The robot's lower body wears a conical skirt in two halves, and this is the left one, five a year. It must come off quickly for service, with no fastener to be seen from the front.

Heights are from the floor, angles round from the front. Tabs of two decks touch the panel's inside at a radius of 228.6, 417 up, and 155.6, 897 up. On each deck the tab at 20° holds a magnet, and those at 122° and 160° have M4 threads. The other half meets it at front and back with a 2.5 mm seam.

Below, the base ends at 340, and a scanner looks out between 345 and 385. Above, the torso's shell begins at 938; leave at least 25 mm. The base has a row of 33 mm holes, 30 mm from the front seam, which should run on up the skirt. Warm electronics sit behind. It is wiped daily.

The magnets decide the material: aluminium or plastic would need iron plates added, while sheet steel is held directly. I use 1 mm DC01, laser cut flat, rolled and painted. The blank is a plain sector of 27° between radii of 1,031 and 1,550 mm, and it rolls to half a cone with no seam of its own.

The two tab levels fix the cone, which leans 8.6°. The hem is at 395, 10 mm above the scanner's view, with an outside radius of 233. The top edge is at 908 with a radius of 155, which leaves 30 mm under the torso.

Four 4.5 mm holes at the back take the screws, and the front edge just snaps to its magnets, so the panel swings off once the screws are out. Five holes of 33 mm, 92 mm apart, carry the base's row upward and let warm air out. The corners are rounded by 5 mm, since hands hold the panel there. Left square by the laser, the edges of 1 mm steel would cut hands and wiping cloths, so all of them, round the holes too, are rounded by hand to about 0.3 mm before painting; the program draws them square. It weighs about 2.5 kg.

CAD program (build123d, mm):

```python
"""Skirt panel left."""

import math
from collections import namedtuple
from build123d import *

def sin(degrees):
    return math.sin(math.radians(degrees))


def cos(degrees):
    return math.cos(math.radians(degrees))


def polar(r, degrees):
    return (r * cos(degrees), r * sin(degrees))


def both(half):
    return (-half, half)


def corners(x, y):
    return [(a, b) for a in both(x) for b in both(y)]


BASE_R = 245
BASE_TOP = 340
PANEL_T, SEAM = 1, 2.5
SKIRT_R, SKIRT_Z = (233, 155), (395, 908)  # at the hem and at the top
SKIRT_LEAN = math.degrees(math.atan2(SKIRT_R[0] - SKIRT_R[1], SKIRT_Z[1] - SKIRT_Z[0]))
PORT_D, PORT_X, SKIRT_CORNER = 33, 30, 5
SKIRT_PORTS = [791 - 92 * k for k in range(5)]
WHEEL_D = 216 - 4
AXLE_Z = WHEEL_D / 2
WAIST_Z = 938
NECK_SCREWS = [(x, y) for x in both(20) for y in (-26, 58)]
DECK_T = 4
DECK_BEND = 5
STEEL_T = 4
CHASSIS_Z, BASE_DECK_Z, SKIRT_DECK_Z, HIP_PLATE_Z = 62, 326, 400, 880  # undersides
WAIST_PLATE_Z = WAIST_Z - DECK_T
TAB_W, TAB_L, MAGNET_SEAT = 20, 14, 8.1
DECK_TABS, CHASSIS_TABS = (20, 122, 160), (40, 124, 140)  # degrees round from the front: one for a magnet, two for screws
BRACKET_W, BRACKET_FOOT, BRACKET_HOLES = 48, 20, 14
MOTOR_X = 198
MOTOR_PCD = 44
MOTOR_SLOT = 13
CASTOR_H = 100
CASTOR_STEM = (10, 25)
CASTOR_X = 70
CASTOR_Y = 223
SHELF_Y, SHELF_EDGE = 158, 15  # where the chassis is cranked up over the castors; the metal round their stems
CRADLE_Z = 26
CRADLE_HALF = 40
PILLOW = (55, 13, 28)
PILLOW_RISE = 15
PILLOW_HOLES = 42
PILLOW_RING = (12, 8, 15)
PIVOT_X, PIVOT_Y, PIVOT_Z, PIVOT_LUG = 164, -115, CHASSIS_Z - PILLOW_RISE, 36  # x: the inner face of the cradle's lug
SPRING_SEATS = [(x, -58) for x in both(176)]
SERVICE_ANGLE, SERVICE_R, SERVICE_Z, SERVICE_W = 141, 233, 297, 76  # a flange of the base deck on each side, behind holes in the base panel
SERVICE = {"isolator": (1, 18, 22.3, 36), "socket": (1, -18, 16.2, 26), "release": (-1, -12, 16.2, 40)}  # side, place along the flange, hole in the flange and in the panel
BATTERY = (166, 125, 175)
BATTERY_Y = 95
STRAP_T = 2
PAD = (20, 60, 5)
CLIPS = {"Base deck": [(14, -182, 45), (-172, 108, 80)]}  # x, y and turn of each P-clip
CLIP_SCREW = 9
UNITS = {"Wheel driver": ((84, 62, 24), (0, -62)), "Contactor": ((46, 44, 58), (96, -64)), "Main fuse": ((50, 24, 22), (-115, -70)), "Fuse block": ((85, 63, 36), (62, -126)),
         "Stop relay": ((22.5, 75, 100), (165, -76)), "Charge relay": ((34, 30, 40), (-160, 62)),
         "Lidar": ((70, 70, 41), (-70, -172)),  # close behind the opening beside the front bracket: it sees from 40 degrees left to 85 right without a break
         "Computer": ((117, 112, 40), (0, 0)), "Computer converter": ((64, 56, 22), (30, 150)), "USB hub": ((70, 45, 25), (140, 70)), "Servo converter": ((100, 80, 39), (140, -45))}
BOTTLE_R = 158
BAY_ANGLE = 139.5
BAY_HALF = 55
BAY_WINDOW, BAY_WINDOW_Z = [BAY_ANGLE + a for a in both(13.5)], (432, 612)  # its sides lie between two of the steps in which the panel is rolled
CUT = Mode.SUBTRACT
X, Y, Z, ORIGIN = Vector(1, 0, 0), Vector(0, 1, 0), Vector(0, 0, 1), Vector(0, 0, 0)
WAYS = {"x": X, "y": Y, "z": Z}
FAR = 1000


def slab(x, y, z, r=0, along="z"):
    """A box between three pairs of coordinates, with its edges along one axis rounded."""
    (x0, x1), (y0, y1), (z0, z1) = sorted(x), sorted(y), sorted(z)
    box = Solid.make_box(x1 - x0, y1 - y0, z1 - z0, Plane((x0, y0, z0)))
    return box.fillet(r, box.edges().filter_by(Axis(ORIGIN, WAYS[along]))) if r else box


def rod(d, start, end):
    start, end = Vector(start), Vector(end)
    return Solid.make_cylinder(d / 2, (end - start).length, Plane(start, z_dir=end - start))


def block(x, y, z, r=0, along="z", mode=Mode.ADD):
    add(slab(x, y, z, r, along), mode=mode)


def pocket(x, y, z, r=0, along="z"):
    block(x, y, z, r, along, CUT)


def stand(origin, z_dir=Z, y_dir=None):
    """A place whose z and y axes point those ways."""
    z_dir = Vector(z_dir).normalized()
    y_dir = Vector(y_dir) if y_dir is not None else Y if abs(z_dir.Y) < 0.9 else Z
    return Plane(Vector(origin), x_dir=y_dir.cross(z_dir), z_dir=z_dir).location


Flange = namedtuple("Flange", "at heading width legs holes slot corner", defaults=[0, 0])


def flange_places(flange, thick, radius):
    """Where each bend and each flat leg of a flange starts, on the sheet's underside."""
    at, out = Pos(*flange.at) * Rot(0, 0, flange.heading), []
    for angle, length in flange.legs:
        centre = thick + radius if angle > 0 else -radius
        leg = at * Pos(0, 0, centre) * Rot(0, -angle, 0) * Pos(0, 0, -centre)
        out.append((at, centre, leg))
        at = leg * Pos(length, 0, 0)
    return out


def round_from_front(r, degrees):
    return polar(r, degrees - 90)


def skirt_r(z):
    return SKIRT_R[0] - (z - SKIRT_Z[0]) * math.tan(math.radians(SKIRT_LEAN))


def panel_tabs(z, angle, thick, radius, places=DECK_TABS):
    """Tabs that a plate at z turns toward the panels: a magnet holds each panel's front edge, two screws its back."""
    reach = thick + radius
    inside = (skirt_r(z + reach * (1 - cos(angle))) if z > BASE_TOP else BASE_R) - PANEL_T / sin(abs(angle))
    start = inside - TAB_W ** 2 / 8 / inside - 0.03 - reach * sin(abs(angle))
    return [Flange(round_from_front(start, s * a), s * a - 90, TAB_W, [(angle, TAB_L)], [(TAB_L / 2, 0, MAGNET_SEAT if a == places[0] else 4)]) for s in (1, -1) for a in places]


def unit_screws(*names, side=1):
    return [(side * UNITS[n][1][0] + x, UNITS[n][1][1]) for n in names for x in both(UNITS[n][0][0] / 2 + 6)]


def clip_place(x, y, turn):
    """The cable runs along y, and the screw stands on +x."""
    return Pos(x, y) * Rot(0, 0, turn)


def clip_screws(name):
    return [tuple((clip_place(*clip) * Pos(CLIP_SCREW, 0)).position)[:2] for clip in CLIPS.get(name, [])]


def bracket_flanges(height):
    flat = height / 2 - 2 * STEEL_T
    return [Flange((0, s * flat), s * 90, BRACKET_W, [(90, BRACKET_FOOT)], [(BRACKET_FOOT / 2 + 2, x, 4) for x in both(BRACKET_HOLES)]) for s in (-1, 1)]


LOWER_GAP, UPPER_GAP = SKIRT_DECK_Z - BASE_DECK_Z - DECK_T, WAIST_PLATE_Z - HIP_PLATE_Z - DECK_T
CHASSIS_TOP = CHASSIS_Z + STEEL_T
CRADLE_TOP = CRADLE_Z + STEEL_T
MOTOR_RISE, PIVOT_RISE = [z - CRADLE_TOP - STEEL_T for z in (AXLE_Z, PIVOT_Z)]
SHELF_REACH, SERVICE_DROP = CASTOR_Y - SHELF_Y - 3 * STEEL_T, BASE_DECK_Z - DECK_BEND - SERVICE_Z
PILLOW_X = PIVOT_X - PILLOW_RING[2] + PILLOW[1] / 2
PILLOW_SCREWS = [(x, PIVOT_Y + y) for x, y in corners(PILLOW_X, PILLOW_HOLES / 2)]
MOTOR_HOLES = [polar(MOTOR_PCD / 2, 45 + 90 * k) for k in range(4)]
STRAP_REACH, STRAP_H = BATTERY[0] / 2 + 1, BATTERY[2] + 0.7 * PAD[2]  # it squeezes the pad
STRAP_SCREWS = [(x, BATTERY_Y) for x in both(STRAP_REACH + 2 * STRAP_T + 10)]
BAY, BAY_FEET = Rot(0, 0, -BAY_ANGLE), [(x, -BOTTLE_R) for x in both(BAY_HALF + 8)]  # the bay is drawn looking to the front
BAY_SCREWS = [tuple((BAY * Pos(*at)).position)[:2] for at in BAY_FEET]
WEB_SCREW = 21  # above the middle of a lower bracket
Plate = namedtuple("Plate", "thick radius flanges tapped")  # tapped: M4 holes in the flat part; holes of 4 in flanges are tapped too
PLATES = {
    "Chassis": Plate(STEEL_T, STEEL_T, panel_tabs(CHASSIS_Z, 90, STEEL_T, STEEL_T, CHASSIS_TABS)
                     + [Flange((0, s * SHELF_Y), s * 90, 2 * (CASTOR_X + SHELF_EDGE), [(90, CASTOR_H - CHASSIS_TOP - 2 * STEEL_T), (-90, SHELF_REACH + SHELF_EDGE)],
                               [(SHELF_REACH, x, CASTOR_STEM[0] + 0.5) for x in both(CASTOR_X)], corner=SHELF_EDGE) for s in (1, -1)],
                     unit_screws("Wheel driver", "Contactor", "Main fuse", "Fuse block", "Stop relay", "Charge relay") + unit_screws("Fuse block", side=-1) + STRAP_SCREWS + PILLOW_SCREWS + SPRING_SEATS),
    "Drive cradle": Plate(STEEL_T, STEEL_T,
                          [Flange((s * (MOTOR_X - STEEL_T), 0), 90 - 90 * s, 2 * CRADLE_HALF, [(90, MOTOR_RISE + 26)], [(MOTOR_RISE, 0, 32.3), *[(MOTOR_RISE + u, v, 5.5) for u, v in MOTOR_HOLES]], MOTOR_SLOT, 20) for s in (1, -1)]
                          + [Flange((s * (PIVOT_X - STEEL_T), PIVOT_Y), 90 - 90 * s, PIVOT_LUG, [(90, PIVOT_RISE + 11)], [(PIVOT_RISE, 0, PILLOW_RING[1] + 0.4)], corner=8) for s in (1, -1)], SPRING_SEATS),
    "Base deck": Plate(DECK_T, DECK_BEND, panel_tabs(BASE_DECK_Z, -90, DECK_T, DECK_BEND)
                       + [Flange(round_from_front(SERVICE_R - DECK_T - DECK_BEND, s * SERVICE_ANGLE), s * SERVICE_ANGLE - 90, SERVICE_W, [(-90, SERVICE_DROP + 20)],
                                 [(SERVICE_DROP, across, d) for side, across, d, _ in SERVICE.values() if side == s], corner=6) for s in (1, -1)], unit_screws("Lidar") + clip_screws("Base deck")),
    "Skirt deck": Plate(DECK_T, DECK_BEND, panel_tabs(SKIRT_DECK_Z, 90 + SKIRT_LEAN, DECK_T, DECK_BEND),
                        unit_screws("Computer", "Computer converter", "USB hub", "Servo converter") + unit_screws("Servo converter", side=-1) + BAY_SCREWS),
    "Hip plate": Plate(DECK_T, DECK_BEND, panel_tabs(HIP_PLATE_Z, 90 + SKIRT_LEAN, DECK_T, DECK_BEND), []),
    "Waist plate": Plate(DECK_T, DECK_BEND, [], []),
    "Chest plate": Plate(DECK_T, DECK_BEND, [], []),
    "Neck plate": Plate(DECK_T, DECK_BEND, [], NECK_SCREWS),
    "Lower bracket": Plate(STEEL_T, STEEL_T, bracket_flanges(LOWER_GAP), [(0, WEB_SCREW)]),
    "Upper bracket": Plate(STEEL_T, STEEL_T, bracket_flanges(UPPER_GAP), []),
    "Battery strap": Plate(STRAP_T, STRAP_T, [Flange((0, s * (STRAP_REACH - STRAP_T)), s * 90, 24, [(-90, STRAP_H - 3 * STRAP_T), (90, 18)], [(10, 0, 4.5)]) for s in (-1, 1)], []),
}


def port_places(levels, lean):
    radius = lambda z: skirt_r(z) if lean else BASE_R
    return [(math.degrees(math.asin(PORT_X / radius(z))), z) for z in levels]


def on_panel(degrees, z):
    """On the outside of a panel, with z pointing out."""
    lean, r = (SKIRT_LEAN, skirt_r(z)) if z > BASE_TOP else (0, BASE_R)
    return stand((*round_from_front(r, degrees), z), (*round_from_front(cos(lean), degrees), sin(lean)), Z)


def tab_holes(name, z):
    """Degrees round from the front and height of each tab's hole, where it meets the panel's outside."""
    thick, radius, flanges, _ = PLATES[name]
    out = []
    for tab in flanges[:6]:
        leg = flange_places(tab, thick, radius)[0][2]
        out.append((tab.heading + 90, z + (leg * Pos(TAB_L / 2, 0, -PANEL_T)).position.Z))
    return out


def panel_screws(*plates):
    return [(a, z) for name, level in plates for a, z in tab_holes(name, level)[1:3]]


SKIRT_SCREWS = panel_screws(("Skirt deck", SKIRT_DECK_Z), ("Hip plate", HIP_PLATE_Z))


def panel_holes(d, places):
    add([on_panel(*place) * rod(d, -Z * 6, Z * 6) for place in places], mode=CUT)


ports = True

inward = (-PANEL_T * cos(SKIRT_LEAN), -PANEL_T * sin(SKIRT_LEAN))
edge = list(zip(SKIRT_R, SKIRT_Z))
with BuildPart() as panel:  # all cut edges are rounded by hand to about 0.3 mm before painting, and drawn square
    revolve(Face(Wire.make_polygon([(0, -r, z) for r, z in edge + [(r + inward[0], z + inward[1]) for r, z in edge[::-1]]])), Axis.Z, 180)
    pocket((-1, SEAM / 2), both(FAR), (0, FAR))
    if not ports:  # only the other half has this window, which is open to the hem
        low, high = [[(on_panel(BAY_WINDOW[0], z) * Pos(0, 0, out)).position for out in both(3)] for z in (SKIRT_Z[0] - 1, BAY_WINDOW_Z[1])]
        revolve(Face(Wire.make_polygon(low + high[::-1])), Axis.Z, BAY_WINDOW[1] - BAY_WINDOW[0], mode=CUT)
    fillet([corner for corner in panel.edges() if corner.length < 2 * PANEL_T], SKIRT_CORNER)
    panel_holes(4.5, SKIRT_SCREWS)
    if ports:
        panel_holes(PORT_D, port_places(SKIRT_PORTS, True))

result = panel.part
```
